- Lid over the round service opening in a robot arm's shoulder. Behind it are the joint's screws and the cables.
- Datum: the joint's axis.
- The opening is 190 mm across, in a flat machined ring 226 mm across.
- The ring has six M5 threads, evenly spaced on a 208 mm circle and 11 mm deep.
- It moves with the arm and sees dust, chips and the odd knock, but no working load.
- It comes off for service.
- 120 a year.

With no load to carry, a flat disc is enough. It is laser-cut from 4 mm 5052 aluminium, 226 mm across, so its edge is flush with the machined ring and leaves no ledge for chips. It covers the ring's full 18 mm width all round the opening.

At 4 mm it takes a knock between screws without a stiffening rim, and weighs about 0.43 kg; steel of that thickness would add about 0.8 kg to a moving link.

Six 5.5 mm holes match the threads. An M5 × 12 screw then has 8 mm in the casting and does not reach the bottom of its hole.

CAD program (build123d, mm):

```python
"""Shoulder cap."""

import math
from typing import NamedTuple
from build123d import *

UP = (0, 0, 1)
STANDING, HANGING = (Align.CENTER, Align.CENTER, Align.MIN), (Align.CENTER, Align.CENTER, Align.MAX)
PITCH = {4: 0.7, 5: 0.8, 6: 1, 8: 1.25, 10: 1.5, 12: 1.75, 14: 1.5, 16: 2, 20: 2.5, 25: 1.5, 36: 1.5}
TAP_DRILL = {4: 3.3, 5: 4.2, 6: 5, 8: 6.8, 10: 8.5, 12: 10.2, 14: 12.5, 16: 14, 20: 17.5, 25: 23.5, 36: 34.5}
CLEARANCE = {4: 4.5, 5: 5.5, 6: 6.6, 8: 9, 10: 11, 12: 13.5, 16: 17.5, 20: 22}
DRILL_POINT = 0.5 / math.tan(math.radians(59))  # length of a drill's point, in diameters
RUN_OUT = 2  # pitches drilled below a blind thread
LEAD_IN = 0.5  # chamfer on seats and spigots


class Holes(NamedTuple):
    """Like holes: "plain", "tapped" or "reamed", with their mouths at points on a face that looks toward out; sink is a counterbore (d, depth)."""
    kind: str
    d: float
    out: tuple
    points: list
    depth: float
    blind: bool = False
    sink: tuple = (0, 0)

    @property
    def drill_d(self):
        return {"plain": self.d, "reamed": self.d - 0.2, "tapped": TAP_DRILL.get(self.d)}[self.kind]

    @property
    def run_out(self):
        return RUN_OUT * PITCH[self.d] if self.kind == "tapped" else LEAD_IN


class Gearing(NamedTuple):
    """A flanged reducer or actuator: its flange stands on z = 0, the body hangs below, nose and output rise above."""
    body_d: float
    body_l: float
    flange_d: float
    flange_t: float
    nose_d: float
    nose_z: float
    out_d: float
    out_z: float
    bore: float
    flange_screws: tuple  # size, circle, count
    out_screws: tuple


def facing(at, out, x_dir=None):
    return Location(Plane(at, x_dir=x_dir, z_dir=out))


def bolt_circle(place, d, count, z=0):
    """Points on a circle about the z axis of place; the first lies half a step from its x axis."""
    return [tuple((place * Rot(0, 0, 360 * (k + 0.5) / count) * Pos(d / 2, 0, z)).position) for k in range(count)]


LOWER_ARM_L = 940
BIG_GEAR = Gearing(250, 45, 290, 25, 244, 45, 200, 55, 60, (10, 270, 12), (12, 160, 8))  # J1 and J2
ELBOW_GEAR = Gearing(188, 38, 222, 20, 180, 35, 145, 43, 40, (8, 204, 8), (10, 112, 6))
SHOULDER_SEAT = -45


class Hub(NamedTuple):
    x: float
    gear: Gearing
    face: float  # where the reducer's output bears
    wall: float
    opening_d: float
    cap_d: float
    cap_z: float


ELBOW_SEAT = -47
HUBS = (Hub(0, BIG_GEAR, BIG_GEAR.out_z - SHOULDER_SEAT, 20, 190, 226, 184), Hub(LOWER_ARM_L, ELBOW_GEAR, ELBOW_GEAR.out_z - ELBOW_SEAT, 16, 136, 170, 154))
CAP_T = 4


def above(taps, t, sink=(0, 0)):
    """Clearance holes in a piece t thick that lies on these tapped holes."""
    return Holes("plain", CLEARANCE[taps.d], taps.out, [tuple(Vector(p) + Vector(taps.out) * t) for p in taps.points], t, sink=sink)


HUB_CAP_HOLES = [Holes("tapped", 5, UP, bolt_circle(Pos(hub.x, 0, hub.cap_z), (hub.opening_d + hub.cap_d) / 2, 6), 11, blind=True) for hub in HUBS]


def drill(*groups):
    """Cuts groups of holes in the part that is being built."""
    for holes in groups:
        with Locations(*[facing(point, holes.out) for point in holes.points]):
            if holes.sink[0]:
                Cylinder(holes.sink[0] / 2, holes.sink[1], align=HANGING, mode=Mode.SUBTRACT)
            Cylinder(holes.d / 2, holes.depth, align=HANGING, mode=Mode.SUBTRACT)
            if holes.blind:
                d, floor = holes.drill_d, holes.depth + holes.run_out
                add(turned([(0, 0), (d / 2, 0), (d / 2, -floor), (0, -floor - DRILL_POINT * d)]), mode=Mode.SUBTRACT)


def outline(points, plane=Plane.XY):
    """A sketch through corners (u, v) or (u, v, radius)."""
    turn = sum(a[0] * b[1] - b[0] * a[1] for a, b in zip(points, [*points[1:], points[0]]))
    with BuildSketch(plane) as sketch:
        Polygon(*[p[:2] for p in points[::1 if turn > 0 else -1]], align=None)
        for u, v, radius in (p for p in points if len(p) == 3):
            fillet(sketch.vertices().sort_by_distance((u, v, 0))[0], radius)
    return sketch.sketch


def turned(points):
    """A solid of revolution about z through corners (r, z) or (r, z, radius)."""
    with BuildPart() as part:
        revolve(outline(points, Plane.XZ).faces(), Axis.Z)
    return part.part


hub = HUBS[0]
taps = HUB_CAP_HOLES[0]

with BuildPart() as part:
    with Locations((hub.x, 0, hub.cap_z)):
        Cylinder(hub.cap_d / 2, CAP_T, align=STANDING)
    drill(above(taps, CAP_T))

result = part.part
```
